One propeller of a toy quadcopter is carried and driven by this shaft. Datum: its lower end, z up.

- Gear wheel: acetal hub, bore 3.01 mm, from z = 0 to 6.3. It is pushed on from the top end and must then hold 22 mN m and 1.35 N of lift.
- Ball bearings: 3 mm bore, at z = 6.7 to 9.2 and 30.8 to 33.3; a slip fit.
- Collar: a loose ring, bore 3.2 mm, at z = 33.3 to 34.8, between the upper bearing and the propeller.
- Propeller: foot at z = 34.8; its bore ends at z = 46.8 and seats there. Inside, a flat face 1.22 mm from the axis drives it from z = 39.6 up, with a ramp starting at 38.6. A 1.4 mm screw crosses the axis at z = 41.8, square to that face.
- Use outdoors, on wet grass.
- Every gram on the rotor costs flight time.
- 200,000 a year.

Torque hardly loads a 3 mm shaft: 22 mN m gives about 4.5 MPa even in a plain tube. So I cut it from stainless tube with a 0.8 mm wall, which saves about 0.7 g over solid rod and does not rust.

The tube starts at 3.1 mm. The lowest 5 mm keep that size and are knurled to bite into the wheel's hub. The rest is ground to 2.99 mm, so the wheel passes over it and the bearings slip on. The length is 46.8 mm, so the top end is the propeller's stop.

A flat, 1.2 mm from the axis and 8.5 mm long, meets the face in the propeller's bore with 0.02 mm to spare and lines up the screw. The cross hole is 1.6 mm, which clears the screw's thread. The top edge is tapered to lead into the bearings and the propeller.

CAD program (FreeCAD, mm):

```python
"""Rotor shaft."""

import FreeCAD as App
import Part
from FreeCAD import Vector

LEAD_IN = 0.3
TUBE_TOP = 17.5
GEAR_LEVEL = -12.8
GEAR_HUB_DROP = 3
BEARING_BORE = 3
SHAFT_D, SHAFT_TOP, SHAFT_WALL = BEARING_BORE - 0.01, 31, 0.8  # ground from hard-drawn tube
SHAFT_FLAT, SHAFT_FLAT_LENGTH = 1.2, 8.5  # from the axis; it clocks and drives the propeller
KNURL_D = 3.1
KNURL_LENGTH = 5
COLLAR_HEIGHT = 1.5
CROSS_HOLE = 1.6
SHAFT_LEVEL = GEAR_LEVEL - GEAR_HUB_DROP
PROP_LEVEL = TUBE_TOP + COLLAR_HEIGHT
PROP_SCREW_Z = 7


def shaft_journal():
    """The ground outline, from the knurl to the tip."""
    r, length = SHAFT_D / 2, SHAFT_TOP - SHAFT_LEVEL
    return [(KNURL_D / 2, KNURL_LENGTH), (r, KNURL_LENGTH + LEAD_IN), (r, length - 2 * LEAD_IN), (r - LEAD_IN / 2, length)]


def make_rotor_shaft():
    """The main gear is pressed over the journal onto the knurl, until both stand on the anvil."""
    bore = KNURL_D / 2 - SHAFT_WALL
    length = SHAFT_TOP - SHAFT_LEVEL
    outline = [(bore, 0), (KNURL_D / 2, 0), *shaft_journal(), (bore, length), (bore, 0)]
    profile = Part.Face(Part.makePolygon([Vector(x, 0, z) for x, z in outline]))
    shaft = profile.revolve(Vector(0, 0, 0), Vector(0, 0, 1), 360)
    flat = Part.makeBox(
        SHAFT_D, SHAFT_D, SHAFT_FLAT_LENGTH,
        Vector(-SHAFT_D / 2, -SHAFT_FLAT - SHAFT_D, length - SHAFT_FLAT_LENGTH),
    )
    cross_hole = Part.makeCylinder(
        CROSS_HOLE / 2, 2 * SHAFT_D,
        Vector(0, -SHAFT_D, PROP_LEVEL + PROP_SCREW_Z - SHAFT_LEVEL), Vector(0, 1, 0),
    )
    return shaft.cut(flat).cut(cross_hole).removeSplitter()


result = make_rotor_shaft()
Part.show(result)
```
